Design the body that carries all other pieces of a wall air conditioner's indoor unit and leads air from its fan to an outlet 31 mm up. Places are (right of centre, above underside), depths from the wall. Two wall hooks, 80 wide and 6.5 deep, stand at (±210, 242), and two slotted flanges at (±150, 10). The fan, 90 across, spans −347 to 261, 120 up and 68 out; rubber rings 34 across hold it and its motor at −366, 280 and 336. Screws enter 73 out for the front cover (−328 and 221, 18), drain pan (−363 and 334, 42), and coil and gutters (−380 and 307, 172 and 193); 68 out for the rings' retainers (at each ring, 93 and 147); 51 out for a pipe clamp (348 and 384, 80); 110 out for the control box (348, 104; 384, 231.5). The coil's fins span −351 to 264, and its end plates sit on a slope from 73 out, 188 up, to 26 out, 237 up. Pipes in a bundle 44 across leave to the right from (385, 28), 30 out, or else to the rear or downward. The cover's roof has 17 mm windows at −362, −44 and 340, 83 out. It carries 200 N, fits 800 x 255, and must be cheap at 200,000 a year.

So many fixed places, at this volume and price, call for one injection moulding. HIPS is cheap and strong enough: each hook puts 100 N on 80 mm of a 2.5 mm edge, or 0.5 MPa.

The back wall is also the fan's scroll. It comes within 4 mm of the fan at its nose and opens toward the outlet. Behind it the body is hollow, so the scroll stays 2.5 mm thick.

Half-round cradles of 33.2 mm bore squeeze the 34 mm rings. Most other screws enter hollow pillars. Each is slim round its screw and wider below, with a bore that widens too, so the long pillars have no thick root.

Three clips with 0.8 mm barbs enter the cover's roof. Two springy arms below drop 2 mm barbs into the wall flanges, and let go when the underside is pressed up. Between two score lines, part of the underside snaps out for pipes that leave downward.

The model, in FreeCAD:

```python
"""Chassis. The wall is y = 0 and the room lies toward -Y; z = 0 is the whole unit's underside, 1 mm below the chassis's own."""

import FreeCAD as App
import Part
from FreeCAD import Vector
from math import atan2, cos, degrees, hypot, radians, sin, tan

WIDTH = 800
HEIGHT = 255
SEAM = -73
ROUND = 28
WALL = 2.5
DRAFT = 0.6
OUTLET_X = 350.3
CAPS = (-328, 221)
KNOCK_OUT, KNOCK_Y = (254, 309), -45
TOP_CLIPS = (-362, -44, 340)
TOP_CLIP_W = 16
TOP_BARB = (-83, 253.1)
FRAME_SCREWS = [(x, 18) for x in CAPS]
PLATE_T = 1
PLATE_Z = 127
HOOK_X = 210
HOOK_W = 80
HOOK_Z = 115
HOOK_OUT = 6.5
LATCH_X = 150
LATCH_Z = 10
LATCH_OUT = 17
LATCH_Y = -11
LATCH_BARB = 2
BACK = -PLATE_T
DECK_X = 355
DECK_Z = 68
SHELF_Z = 236
SILL, NOSE, SPRUE_Z = (SEAM, 31), (-30, 151), 107
PILOT = 2.8
TUBE_PITCH = 21
FIRST_TUBE, SLABS, SLAB_TUBES, ROW_SHIFT = (-152, 76), (88, 67, 46), (3, 1, 6), -32
FIN_PITCH = 1.5
FINS = 10
PACKS = 41
FIN_EDGE = 6.5
FIN_END = 7
COIL_L = -351
END_T = 1
TAB_Z = 172
GUTTER_W = {-1: 21, 1: 35}
GUTTER_Z = 193
TAB_OUT = {side: END_T + w + 7 for side, w in GUTTER_W.items()}
COIL_R = COIL_L + PACKS * FINS * FIN_PITCH
FAN = (-68, 120)
HUB_D = 18
MOTOR_X = COIL_R + 44
MOTOR_L = 42
MOUNT_D = 34
MOUNT_W = 8
MOUNT_RIM = 3
SQUEEZE = 0.4
STRAP_Z = 27
CRADLES = [COIL_L - 15, *(MOTOR_X + s * (MOTOR_L / 2 + MOUNT_RIM + MOUNT_W / 2) for s in (-1, 1))]
TONGUE = -111
PAN_SCREWS = [(-363, 42), (334, 42)]
BOX = (346, -110, 157)
BOX_SCREWS = [(2, -53), (38, 74.5)]
DROP_X = 366
CLAMP = (-51, 80)
CLAMP_PITCH = 36


def toward(start, length, angle):
    return (start[0] + length * cos(radians(angle)), start[1] + length * sin(radians(angle)))


def about(middle, half):
    return (middle - half, middle + half)


def polygon(points):
    return Part.Face(Part.makePolygon([*points, points[0]]))


def prism(outline, xs):
    """An outline in (y, z), run along x."""
    return polygon([Vector(xs[0], y, z) for y, z in outline]).extrude(Vector(xs[1] - xs[0], 0, 0))


def wedge(xs, ys, zs, inset_x, inset_z):
    """A box whose sides are set in by one amount at ys[0] and by another at ys[1]."""
    return Part.makeWedge(
        xs[0] + inset_x[0], ys[0], zs[0] + inset_z[0], zs[0] + inset_z[1], xs[0] + inset_x[1],
        xs[1] - inset_x[0], ys[1], zs[1] - inset_z[0], zs[1] - inset_z[1], xs[1] - inset_x[1],
    )


def block(xs, ys, zs, way, corner=0):
    """A block that narrows by the draft toward way."""
    lean = (ys[1] - ys[0]) * tan(radians(DRAFT))
    inset = (0, lean) if way == "+Y" else (lean, 0)
    if not corner:
        return wedge(xs, ys, zs, inset, inset)
    inner_x = (xs[0] + corner, xs[1] - corner)
    inner_z = (zs[0] + corner, zs[1] - corner)
    parts = [wedge(xs, ys, inner_z, inset, (0, 0))]
    for x, sx in zip(inner_x, (-1, 1)):
        for z, sz in zip(inner_z, (-1, 1)):
            section = polygon([
                Vector(x, ys[0], z),
                Vector(x + sx * (corner - inset[0]), ys[0], z),
                Vector(x + sx * (corner - inset[1]), ys[1], z),
                Vector(x, ys[1], z),
            ])
            parts.append(section.revolve(Vector(x, 0, z), Vector(0, -sx * sz, 0), 90))
    return wedge(inner_x, ys, zs, (0, 0), inset).multiFuse(parts).removeSplitter()


def turned(outline, at):
    """An outline in (r, y), revolved about the line along y through at."""
    side = 1 if at[2] < FAN[1] else -1  # the seam faces the fan, where a cradle's web covers it
    section = polygon([Vector(at[0], at[1] + y, at[2] + side * r) for r, y in outline])
    return section.revolve(Vector(*at), Vector(0, 1, 0), 360)


def peg(d, length, at):
    """A drafted pin that runs from at to the rear."""
    return Part.makeCone(d / 2, d / 2 - length * tan(radians(DRAFT)), length, Vector(*at), Vector(0, 1, 0))


def post(at):
    """A hollow pillar behind at that ends in a screw boss: its outside and its bore."""
    length = BACK - at[1]
    spread = (length - 11) * tan(radians(DRAFT))
    outside = turned([(0, 0), (3.6, 0), (3.7, 7), (6, 10), (6 + spread, length - 0.5), (0, length - 0.5)], at)
    bore = turned([(0, 0), (PILOT / 2 - 0.05, 0), (PILOT / 2 + 0.05, 9), (4, 12), (4 + spread, length + 1), (0, length + 1)], at)
    return outside, bore


LINE = [FIRST_TUBE]
for angle, count in zip(SLABS, SLAB_TUBES):
    LINE += [toward(LINE[-1], (k + 1) * TUBE_PITCH, angle) for k in range(count)]
INNER_ROW = [toward(p, TUBE_PITCH, ROW_SHIFT) for p in LINE[1:]]


def beside(row, inward):
    """A line that runs along a row of tubes, and past both its ends."""
    (low, middle, high), knee = SLABS, SLAB_TUBES[0] - (row is INNER_ROW)
    corners = [(0, low, -1), (knee, (low + middle) / 2, 0), (knee + 1, (middle + high) / 2, 0), (-1, high, 1)]
    return [toward(toward(row[k], inward, a - 90), end * FIN_END, a) for k, a, end in corners]


def at_seam(corner):
    """Where a line down the upper slab crosses the seam."""
    return (SEAM, corner[1] - (corner[0] - SEAM) * tan(radians(SLABS[-1])))


CHEEK_END = beside(INNER_ROW, FIN_EDGE + 1.5)[-1]
COIL_SCREWS, GUTTER_SCREWS = ([(COIL_L - TAB_OUT[-1], z), (COIL_R + TAB_OUT[1], z)] for z in (TAB_Z, GUTTER_Z))
STRAP_SCREWS = [(x, FAN[1] + dz) for x in CRADLES for dz in (-STRAP_Z, STRAP_Z)]
CLAMP_SCREWS = [(x, *CLAMP) for x in about(DROP_X, CLAMP_PITCH / 2)]
POSTS = [*((x, SEAM, z) for x, z in (*COIL_SCREWS, *GUTTER_SCREWS, PAN_SCREWS[0])), *((x, FAN[0], z) for x, z in STRAP_SCREWS),
         *CLAMP_SCREWS, *((BOX[0] + dx, BOX[1], BOX[2] + dz) for dx, dz in BOX_SCREWS)]


def scroll(more):
    """The air's side of the fan casing, from the sill to the top band."""
    knee = toward(SILL, 46, 36)
    outline = [NOSE, (-20, 170), (-27, SHELF_Z - 5), (-27, SHELF_Z), (BACK - WALL, SHELF_Z + 0.5), (BACK - WALL, 250.6), (-90, 251.8), toward(SILL, -21, 36), knee]
    # The arc leaves the knee in line with the sill
    chord = (NOSE[0] - knee[0], NOSE[1] - knee[1])
    turn = (degrees(atan2(chord[1], chord[0])) - 36) / 2
    middle = toward(knee, hypot(*chord) / 2 / cos(radians(turn)), 36 + turn)
    arc = Part.Arc(*(Vector(-WIDTH, y, z) for y, z in (knee, middle, NOSE))).toShape()
    lines = Part.makePolygon([Vector(-WIDTH, y, z) for y, z in outline])
    air = Part.Face(Part.Wire([*lines.Edges, arc]))
    if more:
        air = air.makeOffset2D(more)
    return air.extrude(Vector(2 * WIDTH, 0, 0))


def latch_rooms(x):
    return [block(about(x, half), (SEAM, y), (2.8, top), "+Y") for half, y, top in ((9.5, -LATCH_OUT - 7, LATCH_Z + 4), (6, LATCH_Y, LATCH_Z + 1.2))]


def shaft_room():
    """A slot for the fan's shaft, open to the front."""
    x, r, (y, z) = COIL_L - 4, HUB_D / 2 + 2, FAN
    low, high = Vector(x, y, z - r), Vector(x, y, z + r)
    arc = Part.Arc(low, Vector(x, y + r, z), high).toShape()
    lines = Part.makePolygon([high, Vector(x, y - 10, z + r), Vector(x, y - 10, z - r), low])
    return Part.Face(Part.Wire([arc, *lines.Edges])).extrude(Vector(COIL_R - COIL_L + 8, 0, 0))


def chassis_rooms():
    """What is hollow from the front and from behind."""
    cheeks = prism([(0, 0), (SEAM, 0), at_seam(CHEEK_END), CHEEK_END, (CHEEK_END[0] + 1, HEIGHT), (0, HEIGHT)], (-WIDTH, WIDTH))
    front = (
        block(about(0, WIDTH / 2 - 1 - WALL), (SEAM, BACK - WALL), (1 + WALL, HEIGHT - 1 - WALL), "+Y", ROUND - 1 - WALL)
        .cut(block((COIL_L, DECK_X + 0.7), (SEAM, 0), (-9, DECK_Z + 0.7), "-Y"))
        .cut(cheeks.common(block((COIL_L - 2.3, COIL_R + 2.3), (SEAM, 0), (-9, HEIGHT + 9), "-Y")))
        .fuse(scroll(0).common(block((COIL_L + 0.8, COIL_R - 0.8), (SEAM, 0), (0, HEIGHT), "+Y")))
    )
    notch = block((376, WIDTH), (SEAM, BACK - 5), (-9, 56), "+Y")
    shaft = shaft_room()
    # The recess under the scroll runs on into the pipe bay, so that the tails can also leave to the rear or downward
    recess = (
        block((COIL_L + 0.8, COIL_R - 0.8), (SEAM + WALL, BACK), (3.6, SHELF_Z - 1), "-Y")
        .fuse(block((COIL_R - 9, DECK_X + 2), (-55, BACK), (3.6, 54), "-Y"))
        .cut(scroll(WALL))
    )
    deck = block((COIL_R + 1.8, DECK_X - 1.8), (SEAM + WALL, BACK), (3.6, DECK_Z - 1.8), "-Y")
    rear_exit = block((DECK_X - 25, WIDTH / 2 - 7), (BACK - WALL - 0.1, BACK), (7, 53), "-Y", 20)
    return [front, notch, shaft, *latch_rooms(-LATCH_X), *latch_rooms(LATCH_X)], [recess, deck, rear_exit]


front, behind = chassis_rooms()
(y, z), bosses = TOP_BARB, [*FRAME_SCREWS, PAN_SCREWS[1]]
chassis = block(about(0, WIDTH / 2 - 1), (SEAM, BACK), (1, HEIGHT - 1), "+Y", ROUND - 1)
for room in front + behind:
    chassis = chassis.cut(room)

# Shelf that shuts the blind end of the outlet, and the clips for the frame's roof
chassis = chassis.fuse(block((COIL_R - 0.5, OUTLET_X - 1), (TONGUE + 1, SEAM), (DECK_Z - WALL, DECK_Z - 0.1), "-Y"))
clip = [(SEAM, z - 1.6), (SEAM, z), (y, z), (y, z + 0.8), (y - 1, z + 0.8), (y - 5, z - 0.3), (y - 5, z - 1.4)]
for x in TOP_CLIPS:
    chassis = chassis.fuse(prism(clip, about(x, TOP_CLIP_W)).common(block(about(x, TOP_CLIP_W / 2), (y - 6, SEAM), (240, 260), "-Y")))

# Cradles for the bearing, the motor and the pipes, and screw posts
for x in CRADLES:
    seat = Part.makeCylinder(MOUNT_D / 2 - SQUEEZE, 8, Vector(x - 4, *FAN), Vector(1, 0, 0))
    chassis = chassis.fuse(block(about(x, 1.8), (FAN[0], BACK - 2), about(FAN[1], STRAP_Z), "-Y").cut(seat))
chassis = chassis.fuse(block(about(DROP_X, CLAMP_PITCH / 2), (-12, BACK - 2), about(CLAMP[1], 1.5), "-Y"))
posts = [post(at) for at in POSTS]
for outside, _ in posts:
    chassis = chassis.fuse(outside)
for _, bore in posts:
    chassis = chassis.cut(bore)
for boss_x, boss_z in bosses:
    chassis = chassis.fuse(peg(7.4, 10, (boss_x, SEAM + 1, boss_z)))
for boss_x, boss_z in bosses:
    chassis = chassis.cut(Part.makeCylinder(PILOT / 2, 24, Vector(boss_x, SEAM - 12, boss_z), Vector(0, 1, 0)))

# Windows for the plate's hooks; latches that drop into its lower flanges, and let go when the underside is pressed up
for s in (-1, 1):
    chassis = chassis.cut(block(about(s * HOOK_X, HOOK_W / 2 + 3), (-HOOK_OUT - 2, BACK), (SHELF_Z - 6, PLATE_Z + HOOK_Z + 0.03), "-Y"))
barb = [(LATCH_Y, LATCH_Z + 1), (LATCH_Y, LATCH_Z - LATCH_BARB), (LATCH_Y + 1, LATCH_Z - LATCH_BARB), (LATCH_Y + 6.5, LATCH_Z + 1)]
for x in (-LATCH_X, LATCH_X):
    arm = (
        block(about(x, 8.5), (-LATCH_OUT - 7, -4), (3, LATCH_Z + 3.2), "+Y")
        .cut(block(about(x, 10), (-LATCH_OUT - 1, 0), (2, LATCH_Z + 0.7), "-Y"))
        .cut(latch_rooms(x)[1])
    )
    chassis = chassis.fuse(arm)
    chassis = chassis.fuse(prism(barb, about(x, 6)).common(block(about(x, 5), (LATCH_Y, 0), (0, 20), "+Y")))
chassis = chassis.fuse(peg(4.8, BACK + 9.5, (0, -9.5, SPRUE_Z)))  # stub of the sprue

# Pipe knock-out in the underside: two score lines, and a thin wall between them that snaps off at its step
for x in KNOCK_OUT:
    chassis = chassis.cut(block(about(x, 0.9), (KNOCK_Y, BACK), (-3, 2.6), "-Y"))
chassis = chassis.cut(block((KNOCK_OUT[0] + 2, KNOCK_OUT[1] - 2), (KNOCK_Y, BACK), (2.9, 6), "-Y"))

result = chassis.removeSplitter()
Part.show(result)
```
